A small camera quadcopter has a white headlight in each front corner. This part is the window of the left one. Coordinates are the craft's: x to its left, y astern, z up from the floor.

- It sits in a recess open to the front, centred on x = 22.8, z = 36.3. The recess is 6.0 x 4.8 mm with 1 mm corners at y = -66, and narrows rearward by 0.5° a side. It has no ledge ahead of its floor at y = -59.5.
- The nose's skin sweeps back here through (18.1, -71.2), (23.7, -65.8) and (28.6, -60.3) in plan. Above z = 35.2 it leans in by 1°; below, it draws in by about 1.2 mm over 4.2 mm.
- The frame round the recess lies 0.3 mm under that skin. Only on the recess's outer side, from z = 34.1 to 38.5, is it cut back to y = -62, which blunts its edge.
- A 3 mm lamp points forward behind it, its tip at y = -62.6.
- It must pass white light, survive knocks and stay in for good.
- 100,000 a year.

The window has to be clear and take knocks, so it is polycarbonate, injection moulded. It is glued in, which needs no clips in so small a recess.

Its outline is the recess drawn in by 0.04 mm a side, with the same 0.5° taper. That taper lets it slide in from the front and also releases it from the mould. It doesn't set the depth: 0.04 mm of gap at 0.5° is 4.6 mm of travel, and the lens would meet the lamp after about 1.2 mm. So a suction tool that rests on the frame must hold it at its depth until the glue has set.

Front and back both follow the nose's swept skin. The front lies 0.4 mm under the skin, so 0.1 mm below the frame, and the frame meets a scrape first. The outer side is the exception: there the frame is cut back, and the lens's edge stands about 1 mm ahead of it. A broad object still meets the skin around first, but a small one can catch that edge. The lens is 1.1 mm thick throughout, which moulds evenly, and its back stays clear of the lamp. The gate goes on the outer edge, ahead of y = -62, where the frame is cut back. What trimming leaves has room there, though it shows a little; on the other edges it would jam in the 0.04 mm gap.

CAD program (CadQuery, mm):

```python
"""Left lens."""

import math
import cadquery as cq

DRAFT = 1.0
SLIGHT = 0.5
BODY_PLAN = [(0, -75.6), (7, -75.2), (13.7, -73.7), (18.1, -71.2), (23.7, -65.8), (28.6, -60.3), (30.1, -51.7)]
SHOULDER_Z, CHIN = 31, 2  # the nose's underside, and how far it draws in at the front
SEAM_FRONT = 35.2
LAMP_X, LAMP_Z, LAMP_W, LAMP_H, LAMP_FLOOR = 22.8, 36.3, 6, 4.8, -59.5
LENS_IN, LENS_T = 0.4, 1.1


def lean(height, angle=DRAFT):
    return height * math.tan(math.radians(angle))


def between(x, table):
    """Straight-line interpolation in a table of (x, value), level beyond its ends."""
    for (a, u), (b, v) in zip(table, table[1:]):
        if x <= b:
            return u + (v - u) * max(x - a, 0) / (b - a)
    return table[-1][1]


def inward(before, here, after):
    """The mitred unit step to the left of a path."""
    a, b = ((cq.Vector(*q) - cq.Vector(*p)).normalized() for p, q in ((before, here), (here, after)))
    return cq.Vector(-a.y - b.y, a.x + b.x) * (1 / (1 + a.dot(b)))


def contour(z, inset):
    """A smooth front outline, mirrored about x = 0 and closed straight across the back. inset is a number, or a function of a point of the plan."""
    points = [(-x, y) for x, y in reversed(BODY_PLAN[1:])] + BODY_PLAN
    spots = []
    for before, here, after in zip(points, points[1:], points[2:]):
        step = inward(before, here, after) * (inset(here) if callable(inset) else inset)
        spots.append((here[0] + step.x, here[1] + step.y))
    run = points[1:-1]
    parameters = [0.0]
    for p, q in zip(run, run[1:]):
        parameters.append(parameters[-1] + math.dist(p, q))
    return (
        cq.Workplane("XY", origin=(0, 0, z))
        .spline(spots, parameters=parameters)
        .lineTo(*points[-1])
        .lineTo(*points[0])
        .close()
        .val()
    )


def chin(z, inset):
    """The outline of the nose below the seam, where it draws in."""
    def drawn_in(p):
        slope = between(p[1], [(-72, CHIN), (-60, 0.35)]) / (SEAM_FRONT - SHOULDER_Z)
        return (SEAM_FRONT - z) * slope + inset * math.hypot(1, slope)
    return contour(z, drawn_in)


def nose(inset):
    """The nose above and below the seam, with its skin drawn in by inset."""
    wires = [chin(SHOULDER_Z, inset), contour(SEAM_FRONT, inset), contour(42, inset + lean(42 - SEAM_FRONT))]
    return cq.Workplane(obj=cq.Solid.makeLoft(wires, True))


def lamp_tunnel(inset=0.0):
    """The left headlight's recess, drawn from the front."""
    inset -= lean(10, SLIGHT)
    outline = cq.Sketch().rect(LAMP_H - 2 * inset, LAMP_W - 2 * inset).vertices().fillet(1 - inset)
    return (
        cq.Workplane("ZX", origin=(LAMP_X, -76, LAMP_Z))
        .placeSketch(outline)
        .extrude(76 + LAMP_FLOOR, taper=SLIGHT)
    )


lens = lamp_tunnel(inset=0.04).intersect(nose(LENS_IN)).cut(nose(LENS_IN + LENS_T))

result = lens
```
